This hub joins a plastic track sprocket to its steel shaft. Distances run outward from the face of the shaft's collar.

Shaft: 25.01 mm diameter, ending at 55 mm, with an 8 x 7 x 50 key centred at 27.5 mm and seated 4 mm deep. A 36 mm washer and an M10 bolt in the shaft's end must clamp the hub against the collar. The collar's face is 30 mm in diameter. The fixed bearing housing, 70 mm across, ends 4 mm behind the collar face.

Sprocket: 30 mm wide, from 14 to 44 mm, bore 42.2 mm. Six M8 x 40 bolts on a 64 mm circle clamp it through steel sleeves, 13 mm outside and 30 long.

Peak torque is 150 N m in both directions, with 3,300 N of radial pull at the sprocket's middle. Mud and water reach it. 400 a year.

Torque comes in at the shaft and leaves at six bolts, so the hub is a flanged sleeve. I turn it from C45, broach the keyway and zinc plate it.

It is 56 mm long, 1 mm more than the shaft, so the washer presses on the hub and not on the shaft's end. That matters because the key alone would bear 150,000 / 12.5 / (42 x 3) = 95 MPa, reversing with each change of direction. The press fit and the clamped collar face share this load.

The flange is 80 x 10 and runs from 4 to 14 mm. It stays 8 mm clear of the housing and seats the whole sleeve, which reaches out to a radius of 38.5. M8 threads go right through it, and the 40 mm bolts fill its full thickness.

A 42 mm pilot centres the sprocket. Over the 3.3 mm deep keyway it keeps 5.2 mm of wall in the middle and 4.7 mm at the corners. Pilot, flange face and bore are cut in one set-up, so the sprocket runs true.

CAD program (build123d, mm):

```python
"""Sprocket hub."""

from build123d import *

TRACK_X = 385
DRIVE_BEARING = (25, 52, 15)  # 6205
KEY = (8, 7, 50, 4, 3.3)  # DIN 6885: width, height, length, depth in the shaft, depth in the hub
HUB_X, HUB_L, HUB_D, HUB_FLANGE, HUB_FLANGE_T, HUB_PCD, HUB_BOLTS = 356, 56, 42, 80, 10, 64, 6
SPROCKET_W = 30
HUB_END_X = HUB_X + HUB_L
SPROCKET_X = TRACK_X - SPROCKET_W / 2


def rounded(corners):
    """The face inside corners (x, y) or (x, y, radius)."""
    with BuildSketch() as sketch:
        Polygon(*(c[:2] for c in corners), align=None)
        for x, y, r in (c for c in corners if len(c) == 3):
            fillet(sketch.vertices().sort_by_distance((x, y, 0))[0], r)
    return sketch.sketch


def stepped(z, steps, edge=0.5, bore=False):
    """Points (r, z) along steps (diameter, length) that begin at z, with each outside edge chamfered."""
    points, way = [], -1 if bore else 1
    for k, (d, length) in enumerate(steps):
        r = d / 2
        free = [j not in range(len(steps)) or way * (d - steps[j][0]) > 2 * edge for j in (k - 1, k + 1)]
        points += [(r - way * edge, z), (r, z + edge)] if free[0] else [(r, z)]
        z += length
        points += [(r, z - edge), (r - way * edge, z)] if free[1] else [(r, z)]
    return points


def section(outside, inside=None):
    """The half section of a round piece, to be revolved about z."""
    inside = inside or [(0, outside[0][1]), (0, outside[-1][1])]
    return Plane.XZ * rounded([*outside, *inside[::-1]])


def keyway(length):
    """A hub's keyway, on the +x side of the bore."""
    with BuildPart() as part:
        Box(DRIVE_BEARING[0] / 2 + KEY[4], KEY[0], length, align=(Align.MIN, Align.CENTER, Align.MIN))
    return part.part


HUB = stepped(0, [(HUB_D, SPROCKET_X - HUB_FLANGE_T - HUB_X), (HUB_FLANGE, HUB_FLANGE_T), (HUB_D, HUB_END_X - SPROCKET_X)]), stepped(0, [(DRIVE_BEARING[0], HUB_L)], bore=True)

with BuildPart() as part:
    revolve(section(*HUB), Axis.Z)
    add(keyway(HUB_L), mode=Mode.SUBTRACT)
    with PolarLocations(HUB_PCD / 2, HUB_BOLTS):
        Hole(8 / 2)

result = part.part
```
